This is the outer insulator of a 650 A bushing on an oil-filled transformer. It keeps a live M20 stem away from the earthed cover, and helps seal the tank.

Heights are from the cover's top face:
- The cover is 8 mm thick, with a 45 mm hole.
- A flat gasket, 43 mm inside and 70 mm outside, lies on it and is 5 mm thick when squeezed.
- Below the cover, a second insulator has a socket 47 mm wide, whose floor is at -22.
- At the top, a rubber ring of 20 x 32 mm seals the stem. It is squeezed to 5 mm under a metal cap whose underside is at +67. The cap's skirt is 58 mm wide inside and reaches down to +62.

The output is at most 95 V. We ask for 5.5 mm clearance and 6.3 mm creepage in air. A flexible link above keeps cable forces away, so the load is clamping, plus 30 kPa from inside. Expect -45 °C, wet snow when the hood is open, and hot oil vapour below. 900 a year.

The part is squeezed between two seals, stays outdoors and must not track when wet. Glazed porcelain suits this: it is strong in compression, and water and oil do not enter it. Every surface is round, so it is turned green, then glazed and fired.

The foot is 70 mm across, to cover the gasket. Pressure lifts it with only 0.03 x π/4 x 43² = 44 N.

A 43 mm neck goes down through the 45 mm hole and ends 12 mm below the cover, inside the lower insulator's socket. It puts 10.5 mm of porcelain between the 22 mm bore and the hole's edge.

Above the foot the body narrows to 54 mm and carries one 70 mm shed. The shed's underside rises 3 mm from the waist to the rim, so water can run back to the waist: the shed lengthens the surface, but does not break a film of water. The surface from cap to cover is over 50 mm long against the 6.3 asked, so one shed is enough. Even under an unbroken film, 95 V / 50 mm is only 1.9 V/mm. Above the foot's lower edge, the outside corners are rounded by 2 mm.

The 56 mm head fits inside the cap's skirt. A recess 34 wide and 3 deep keeps the rubber ring from spreading.

The model, in OpenSCAD:

```openscad
// Output insulator. Origin: on the axis, in the foot's underside, which lies 5 above the cover's top face; z points up.

$fn = 96;

GASKET_SEAT = 5;
OUTPUT_STEM = 20;
OUTPUT_HOLE = 45;
OUTPUT_D = 70;
OUTPUT_H = 60;
NECK_L = 20;
NECK_PLAY = 2;
SEAL_RECESS = 3;
FILLET = 2;

bore = OUTPUT_STEM / 2 + 1;
neck = (OUTPUT_HOLE - NECK_PLAY) / 2;
r = OUTPUT_D / 2;
h = OUTPUT_H;
seal = OUTPUT_STEM / 2 + 7;
waist = r - 8;

section = [
    [bore, -NECK_L - GASKET_SEAT], [neck, -NECK_L - GASKET_SEAT], [neck, 0],
    [r, 0], [r, 0.2 * h], [waist, 0.35 * h], [waist, 0.5 * h],
    [r, 0.55 * h], [r, 0.65 * h], [waist + 1, 0.8 * h], [waist + 1, h],
    [seal, h], [seal, h - SEAL_RECESS], [bore, h - SEAL_RECESS]
];

// Points of the arc that rounds corner p between its neighbours a and b
function rounded(a, p, b, radius, steps = 12) =
    let (
        u = (a - p) / norm(a - p),
        w = (b - p) / norm(b - p),
        half = acos(u * w) / 2,
        centre = p + (u + w) / norm(u + w) * radius / sin(half),
        from = p + u * radius / tan(half) - centre,
        start = atan2(from[1], from[0]),
        sweep = -sign(cross(u, w)) * (180 - 2 * half)
    )
    [for (i = [0 : steps])
        centre + radius * [cos(start + sweep * i / steps), sin(start + sweep * i / steps)]];

// The outside corners above the foot's lower edge are rounded; the other corners stay sharp
function outline(points) =
    let (n = len(points))
    [for (i = [0 : n - 1])
        let (p = points[i])
        each (p[0] >= waist && p[1] > 0
            ? rounded(points[(i + n - 1) % n], p, points[(i + 1) % n], FILLET)
            : [p])];

rotate_extrude()
    polygon(outline(section));
```
